The upper half of a walking robot's foot spreads the ankle's load onto a flat sole tray. Two a year, left and right alike. The datum is the tray's top, under the leg's axis.

- The tray is 212 × 150 mm, centred 9 mm ahead. It has an opening 160 × 104 mm on the same centre, and is riveted on with 3.2 mm rivets.
- The ankle hub hangs under the shell's top, which is 35 mm up. Its body, 26 mm wide, comes through from 23.5 mm ahead to 12.5 mm behind. Its M3 threads are 30 mm ahead and 22 mm behind, 15 mm to each side.
- A stiffening plate lies on each side, held by four 3.2 mm rivets 15 mm apart.
- A sensor lead enters at either side through a 5 mm grommet.
- Heel strikes reach 350 N.
- As light as possible.

A shallow pyramid carries the ankle's push to the tray's edges mostly along its sheet, so it can be thin. I cut it from one 2 mm blank of 5052-H32, which folds to a 2 mm inside radius without cracking, and bend it: a crown, four slopes and a 10 mm flange on each.

The slopes are 28° in front, 32° at the rear and 39° at the sides. Each brings its flange down outside the tray's opening and inside its edge. Ten rivets join the flanges to the tray, which stops the slopes from spreading, so the corners need no welding.

The crown is 66 × 38 mm. Its window is 40 × 27 mm, half a millimetre clear of the hub's body on each side and more in front and behind. The hub's screws lie only 4 mm from the side bends, so their holes are drilled after folding. The flanges' rivet holes, 5 mm from their own bends, are drilled then too, to match the tray's. A heel strike loads the crown's rear corners most; I estimate 180 MPa, close to yield, and want it tested.

The part in CadQuery (millimetres):

```python
"""Foot shell."""

import math
import cadquery as cq

SIDES = LEFT, RIGHT = -1, 1
ENDS = FRONT, REAR = -1, 1
CLEAR = {1.6: 1.8, 3: 3.4, 4: 4.5, 5: 5.5, 6: 6.6}  # ISO 273
HUB_W = 26
HUB_SCREWS = (-30, 22)
HUB_SCREW_Y = 15
TRAY_DEPTH = 635
SHELL_DEPTH = 600
SOLE_X = -9
FOOT_T, FOOT_BEND = 2, 2  # sheet of shell and tray
FLAPS = {0: (30, 32), 90: (19, 39), 180: (36, 28), 270: (19, 39)}  # by heading: the crown's edge, the slope
SHELL_H, SHELL_FLANGE, SHELL_CORNER, SHELL_GAP = TRAY_DEPTH - SHELL_DEPTH, 10, 2, 0.25
SHELL_WINDOW, GROMMET_HOLE, GROMMET_AT = (-25, 15), 5, 22
DOUBLER_ROW = 30
DOUBLER_STEP = 15
RIVET_HOLE = 3.3
RIVET_STEP = 76
RIVET_Y = 40


def sin(degrees):
    return math.sin(math.radians(degrees))


def cos(degrees):
    return math.cos(math.radians(degrees))


def flap_run(heading):
    """A slope's straight length, and how far out its flange begins."""
    reach, slope = FLAPS[heading]
    arcs = 2 * FOOT_BEND + FOOT_T
    length = (SHELL_H - FOOT_T - arcs * (1 - cos(slope))) / sin(slope)
    return length, reach + arcs * sin(slope) + length * cos(slope)


def flap_outline(heading):
    """A slope in its own plane, as (down the slope, across) points. Its edges meet those of its neighbours."""
    slope, (length, _) = FLAPS[heading][1], flap_run(heading)

    def meets(way, down):
        reach, other = FLAPS[(heading + 90 * way) % 360]
        drop = FOOT_BEND * (cos(other) - cos(slope)) + down * sin(slope)
        return way * (reach + FOOT_BEND * sin(other) + drop * cos(other) / sin(other) - SHELL_GAP)

    root = lambda way: way * (FLAPS[(heading + 90 * way) % 360][0] - SHELL_CORNER)
    return [(0, root(-1)), (2 * SHELL_CORNER, meets(-1, 2 * SHELL_CORNER)), (length, meets(-1, length)), (length, meets(1, length)), (2 * SHELL_CORNER, meets(1, 2 * SHELL_CORNER)), (0, root(1))]


def flap_place(heading):
    """The top of a slope's outer face: x runs down it, z out of it."""
    reach, slope = FLAPS[heading]
    return (
        cq.Location((0, 0, 0), (0, 0, 1), heading)
        * cq.Location((reach, 0, SHELL_H - FOOT_T - FOOT_BEND))
        * cq.Location((0, 0, 0), (0, 1, 0), slope)
        * cq.Location((0, 0, FOOT_T + FOOT_BEND))
    )


RIVETS = [(SOLE_X + k * RIVET_STEP, s * (flap_run(90)[1] + SHELL_FLANGE / 2)) for s in SIDES for k in (-1, 0, 1)]
RIVETS += [(end * (flap_run(heading)[1] + SHELL_FLANGE / 2), s * RIVET_Y) for end, heading in ((FRONT, 180), (REAR, 0)) for s in SIDES]
DOUBLER_RIVETS = [(DOUBLER_ROW, (k - 1.5) * DOUBLER_STEP) for k in range(4)]
SIDE_SLOPES = 90, 270


def make_bend(x, start, end, pivot_z, slope):
    """A bend in a slope's own frame, swept about its axis."""
    return (
        cq.Workplane("YZ", origin=(x, 0, 0))
        .moveTo(start, -FOOT_T)
        .rect(end - start, FOOT_T, centered=False)
        .revolve(slope, (1, pivot_z), (0, pivot_z))
    )


def make_flap(heading):
    """A slope with its holes and both its bends, in its own frame."""
    slope, outline = FLAPS[heading][1], flap_outline(heading)
    flap = cq.Workplane("XY").polyline(outline).close().extrude(-FOOT_T)
    if heading in SIDE_SLOPES:
        flap = flap.cut(cq.Workplane("XY").center(GROMMET_AT, 0).circle(GROMMET_HOLE / 2).extrude(-FOOT_T))
        flap = flap.cut(cq.Workplane("XY").pushPoints(DOUBLER_RIVETS).circle(RIVET_HOLE / 2).extrude(-FOOT_T))
    crown_bend = make_bend(0, outline[0][1], outline[5][1], -FOOT_T - FOOT_BEND, slope)
    foot_bend = make_bend(outline[2][0], outline[2][1], outline[3][1], FOOT_BEND, slope)
    return flap.union(crown_bend).union(foot_bend)


def make_foot_shell():
    """A pyramid folded from one sheet: a crown, four slopes and their flanges. The riveted tray ties the slopes together."""
    shell = (
        cq.Workplane("XY", origin=((FLAPS[0][0] - FLAPS[180][0]) / 2, 0, SHELL_H))
        .rect(FLAPS[0][0] + FLAPS[180][0], 2 * FLAPS[90][0])
        .extrude(-FOOT_T)
        .edges("|Z")
        .chamfer(SHELL_CORNER)
    )
    for heading in FLAPS:
        outline = flap_outline(heading)
        flap = make_flap(heading).val().moved(flap_place(heading))
        flange = (
            cq.Workplane("XY")
            .box(SHELL_FLANGE, outline[3][1] - outline[2][1], FOOT_T, centered=False)
            .translate((flap_run(heading)[1], outline[2][1], 0))
            .rotate((0, 0, 0), (0, 0, 1), heading)
        )
        shell = shell.union(cq.Workplane(obj=flap)).union(flange)

    window = (
        cq.Workplane("XY")
        .box(SHELL_WINDOW[1] - SHELL_WINDOW[0], HUB_W + 1, FOOT_T)
        .edges("|Z")
        .fillet(1)
        .translate((sum(SHELL_WINDOW) / 2, 0, SHELL_H - FOOT_T / 2))
    )
    hub_screws = (
        cq.Workplane("XY", origin=(0, 0, SHELL_H))
        .pushPoints([(x, s * HUB_SCREW_Y) for x in HUB_SCREWS for s in SIDES])
        .circle(CLEAR[3] / 2)
        .extrude(-FOOT_T)
    )
    rivets = cq.Workplane("XY").pushPoints(RIVETS).circle(RIVET_HOLE / 2).extrude(FOOT_T)
    return shell.cut(window).cut(hub_screws).cut(rivets)


result = make_foot_shell()
```
